Inside a robot's carriage a hollow shaft turns in a pair of 55 mm bearings, and this piece keeps their outer rings in the bore against up to 1,000 N along the shaft. Measured from the carriage's end face, the rings end 2 mm inside; their faces reach inward to 48.6 mm diameter, the shaft's collar there is 41 mm, and its 55 mm flange begins 6 mm outside. The face has four M4 threads on a 49 mm square round the axis, rubber stops strike it from 30.5 mm either side of the axis outward, and 200 pieces are needed a year.

The rings must be clamped without doubt, so the spigot is 2.8 mm long for a 2 mm recess. It touches first, and at nominal sizes the plate stands 0.8 mm off the carriage when the screws pull. Each bearing, made for pairing, may be 0.25 mm narrow and the bore 0.2 mm too deep, which makes the recess up to 2.7 mm; a 2.2 mm spigot would leave the rings loose by 0.5 mm. The spigot's length and the plate's 4.4 mm are each held within 0.05 mm, so the shortest spigot, 2.75 mm, still reaches the rings in the deepest recess with 0.05 mm to spare.

The spigot is 54.8 mm in diameter and enters the 55 mm bore freely. The 49 mm hole keeps the pressure on the outer ring alone and leaves 4 mm round the turning collar.

Only 6 mm is free before the shaft's flange. The 4.4 mm plate with its 0.8 mm gap leaves 0.8 mm; a 5 mm plate would leave only 0.2 mm. It is 60 mm square with cut corners, which keeps it 0.5 mm inside the stops' landing.

At full thrust each M4 screw sees 250 N. Aluminium 6061 is ample for that, and the flat shape is quickly milled from plate. But its corners hang free over the 0.8 mm gap, and the piece yields at roughly 1,500 N a screw; the usual 3 N m, about 3,750 N, would bend it for good. The screws are therefore tightened crosswise to only 0.6 N m, with thread-lock: about 750 N each and 3,000 N in all, three times the thrust.

The model, in FreeCAD:

```python
"""X retainer. z runs outward along the shaft from the carriage's middle; the carriage's end face is at z = 75."""

import FreeCAD as App
import Part
from FreeCAD import Vector

CLEAR = {4: 4.5}
LEAD_IN = 0.5
B7907 = dict(outer=55, w=10)
NIP = 0.8  # the retainer stands this far off the carriage, so that it clamps the outer rings even where they end 0.7 mm deeper
CARRIAGE = dict(half_l=75, bolt=24.5)
X_SHAFT = dict(bearing=53)
X_RETAINER = dict(square=60, t=4.4, bore=49)  # t and the spigot's length of 2.8 are each held within 0.05


def both(v):
    return (-v, v)


def whole(half):
    """An outline from its right half."""
    return [*half, *((-a, b) for a, b in reversed(half))]


def octagon(half, cut):
    return whole([(half - cut, -half), (half, cut - half), (half, half - cut), (half - cut, half)])


r, face = X_RETAINER, CARRIAGE["half_l"] + NIP
points = [Vector(x, y, face) for x, y in octagon(r["square"] / 2, 3)]
plate = Part.Face(Part.makePolygon(points + points[:1])).extrude(Vector(0, 0, r["t"]))

spigot_r = (B7907["outer"] - 0.2) / 2
spigot_z = X_SHAFT["bearing"] + 2 * B7907["w"]
lead_in = Part.makeCone(spigot_r - LEAD_IN, spigot_r, LEAD_IN, Vector(0, 0, spigot_z))
spigot = Part.makeCylinder(spigot_r, face - spigot_z - LEAD_IN, Vector(0, 0, spigot_z + LEAD_IN))
body = plate.multiFuse([spigot, lead_in]).removeSplitter()

holes = [Part.makeCylinder(r["bore"] / 2, 2 * r["t"], Vector(0, 0, face - r["t"]))]
for x in both(CARRIAGE["bolt"]):
    for y in both(CARRIAGE["bolt"]):
        holes.append(Part.makeCylinder(CLEAR[4] / 2, r["t"], Vector(x, y, face)))

result = body.cut(holes).removeSplitter()
Part.show(result)
```
